Punches stand on this plate; behind it lies soft steel with a 15 mm hole at each punch screw. One a year, up to 14 mm thick.

Datum: die exit end, centre line; x/y in mm. It covers x 573 to 894, y ±184, less an 80 mm circle at 908/0.

Punch screws pull their heads against its back, M8 with 22 kN on a 13 mm head: 704/±14, 794/-114, 827/-114, 648/-90, 648/-109, 650/101, 672/115. M6: 768/±59, under a foot 12 mm wide pressing with 76 MPa.

Also passing:
- springs needing 32 mm: 598/±96, 710/±76, 865/±84, 660/±158, 735/±158, 808/±158, 601/0, 654/0, 777/0, 845/0
- 16 mm bolts: 628/±163, 844/±163, 598/±57, 812/15, 749/-24
- M10 screws: 588/±128, 697/±160, 878/±125
- 10 mm dowels, which locate the neighbours: 771/±165

The screw heads decide the material. 22 kN on the ring between a 13 mm head and a 9 mm hole, 69 mm2, is 318 MPa, above the 235 MPa yield of mild steel. So the plate is D2, hardened.

The narrow foot decides that it must be a real plate and not a shim: at its screw the foot's whole width lies over the 15 mm hole. Less the screw hole, about 124 mm2 of it presses there with 9.4 kN. At 12 mm thick the plate shears over 15π x 12 = 565 mm2, only 17 MPa.

Hardening moves holes a little, so none of them locates anything. All are drilled with clearance before hardening: 9 and 6.6 mm for the punch screws, 11 mm for stack screws and dowels alike, 17 mm for the bolts, 32 mm for the springs. Four 6.6 mm holes hold the blank for milling. Grinding both faces parallel comes last, as punch height rests on them.

CAD program (build123d, mm):

```python
"""Cutting backing plate."""

from typing import NamedTuple
from build123d import *

FRONT, REAR = -1, 1
UP = (Align.CENTER, Align.CENTER, Align.MIN)


def on(side, points):
    """Places or corners of the rear side, put on the given side."""
    return [(x, side * y, *radius) for x, y, *radius in points]


def both(*points):
    return on(FRONT, points) + on(REAR, points)


def symmetric(half):
    return half + on(FRONT, half)[::-1]


def rectangle(x0, x1, y0, y1):
    return [(x0, y0), (x1, y0), (x1, y1), (x0, y1)]


def rounded(corners, radius):
    """Corners as (x, y, radius); those that name a radius keep it."""
    return [(*corner, radius)[:3] for corner in corners]


STRIP_W = 232
PITCH = 64.5
SHOE_T = 45
PLATE_W, PLATE_R, EDGE = 368, 2, 1
CUT_X = (573, 894)
RISER_T = 31
BACKING_T = 12
FORM_BACKING_Z = SHOE_T
FORM_PLATE_Z = FORM_BACKING_Z + BACKING_T
CUT_BACKING_Z = SHOE_T + RISER_T
CUT_PLATE_Z = CUT_BACKING_Z + BACKING_T
ENTRY_NOTCH_X, ENTRY_NOTCH_D = 908, 80
SPRING_HOLE = 32
CUT_SPRINGS = both((598, 96), (710, 76), (865, 84), (660, 158), (735, 158), (808, 158)) + [(x, 0) for x in (601, 654, 777, 845)]
BOLT_D = 16
CUT_BOLTS = both((628, 163), (844, 163), (598, 57)) + [(812, 15), (749, -24)]
CUT_SCREWS, CUT_DOWELS = both((588, 128), (697, 160), (878, 125)), both((771, 165))
CUT_TOOLING = [(613, 143), (638, -141)] + both((855, 143))


class Trim(NamedTuple):
    """A cutting punch: it stands on the backing plate and is screwed from behind."""
    corners: list
    screws: list
    m: int = 8
    base: float = CUT_PLATE_Z
    heel: tuple = ()  # a band beside the strip, from y to y, that enters the die first and takes the side thrust
    vented: bool = False  # the first screw's hole runs on to the face, and breaks the oil film under the slug


HEEL_Y = STRIP_W / 2 + 2
NOTCH_X, NOTCH_Y, NOTCH_L = 843, (-124, -105), PITCH + 0.1  # the side notch lets the strip feed one pitch; the pilots draw back the rest
SLOT_CORNERS = [(752, 53), (783, 53), (783, 65), (760, 65), (760, 75), (765, 80), (760, 85), (752, 77)]
END_CORNERS = [(44, 39), (53, 39), (67, 26), (75, 26), (75, 33), (80, 37), (80, 43), (75, 47), (75, 56), (44, 56)]
SLOT_SCREW, END_SCREW = [(768, 59)], [(66, 46)]
TRIMS = {
    "Centre punch": Trim(symmetric([(733, 2), (724, 3), (720, 10), (720, 28), (712, 28), (699, 40), (690, 40), (690, 34),
                                    (682, 34), (682, 27), (688, 22), (688, 3), (679, 2)]), both((704, 14))),
    "Pitch punch": Trim(rectangle(NOTCH_X - NOTCH_L, NOTCH_X, *NOTCH_Y), [(794, -114), (827, -114)], heel=(NOTCH_Y[0], -HEEL_Y)),
    "Front wing punch": Trim([(622, -118), (676, -118), (676, -106), (669, -104), (667, -93), (658, -89), (658, -77),
                              (630, -77), (630, -83), (637, -85), (637, -93), (622, -106)], [(648, -90), (648, -109)], vented=True),
    "Rear wing punch": Trim([(620, 124), (620, 107), (637, 93), (637, 85), (630, 83), (630, 77), (658, 77), (658, 89),
                             (667, 93), (669, 104), (689, 106), (689, 124)], [(650, 101), (672, 115)], heel=(HEEL_Y, 124), vented=True),
    "Front slot punch": Trim(on(FRONT, SLOT_CORNERS), on(FRONT, SLOT_SCREW), 6),
    "Rear slot punch": Trim(SLOT_CORNERS, SLOT_SCREW, 6),
    "Parting punch": Trim(rounded([(126, -24), (180, -24), (180, 24), (135, 24), (126, 15)], 4), [(136, -4), (170, 4)],
                          base=FORM_PLATE_Z, vented=True),
    "Front end punch": Trim(on(FRONT, END_CORNERS), on(FRONT, END_SCREW), base=FORM_PLATE_Z),
    "Rear end punch": Trim(END_CORNERS, END_SCREW, base=FORM_PLATE_Z),
}
CUT_TRIMS = [trim for trim in TRIMS.values() if trim.base == CUT_PLATE_Z]
CLEARANCE = {4: 4.5, 6: 6.6, 8: 9, 10: 11, 16: 17.5}


class Holes(NamedTuple):
    """One row of a hole chart."""
    kind: str  # jig (drilled first of all), drill, flat (flat-bottomed), tap, ream, and last wire, sink (both spark-eroded) or grind
    d: float
    at: list
    depth: float = 0  # 0: through
    back: bool = False  # measured from the back


def passages(springs, bolts, tooling, depth=0):
    return [Holes("flat", SPRING_HOLE, springs, depth), Holes("drill", BOLT_D + 1, bolts), Holes("jig", CLEARANCE[6], tooling)]


def backing_holes(screws, dowels, trims):
    """The hardened backing plates are only clamped, and clear the dowels."""
    return [Holes("drill", CLEARANCE[10], screws + dowels)] + [Holes("drill", CLEARANCE[trim.m], trim.screws) for trim in trims]


CUT_PASSAGES = passages(CUT_SPRINGS, CUT_BOLTS, CUT_TOOLING)
CUT_BACKING_HOLES = CUT_PASSAGES + backing_holes(CUT_SCREWS, CUT_DOWELS, CUT_TRIMS)


def outline(corners, gap=0):
    """A polygon with a radius at each corner, grown by a gap."""
    with BuildSketch() as sketch:
        turning = sum(a[0] * b[1] - a[1] * b[0] for a, b in zip(corners, corners[1:] + corners[:1]))
        Polygon(*[corner[:2] for corner in (corners if turning > 0 else corners[::-1])], align=None)
        for x, y, radius in corners:
            fillet(sketch.vertices().sort_by_distance((x, y, 0))[0], radius)
        if gap:
            offset(amount=gap)
    return sketch.sketch


def cutting_shape():
    with BuildSketch() as shape:
        Polygon(*rectangle(*CUT_X, -PLATE_W / 2, PLATE_W / 2), align=None)
        with Locations((ENTRY_NOTCH_X, 0)):
            Circle(ENTRY_NOTCH_D / 2, mode=Mode.SUBTRACT)
        fillet(shape.vertices(), PLATE_R)
    return shape.sketch


shape = cutting_shape()
thickness = BACKING_T
chart = CUT_BACKING_HOLES
openings = ()
edge = EDGE

with BuildPart() as piece:
    extrude(shape, thickness, dir=(0, 0, 1))
    if edge:
        chamfer(piece.edges().filter_by(Plane.XY), edge)
    for row in chart:
        depth = row.depth or thickness
        with Locations(*[(x, y, 0 if row.back else thickness - depth) for x, y in row.at]):
            Cylinder(row.d / 2, depth, align=UP, mode=Mode.SUBTRACT)
    for corners, gap in openings:
        extrude(outline(corners, gap), thickness, dir=(0, 0, 1), mode=Mode.SUBTRACT)

result = piece.part
```
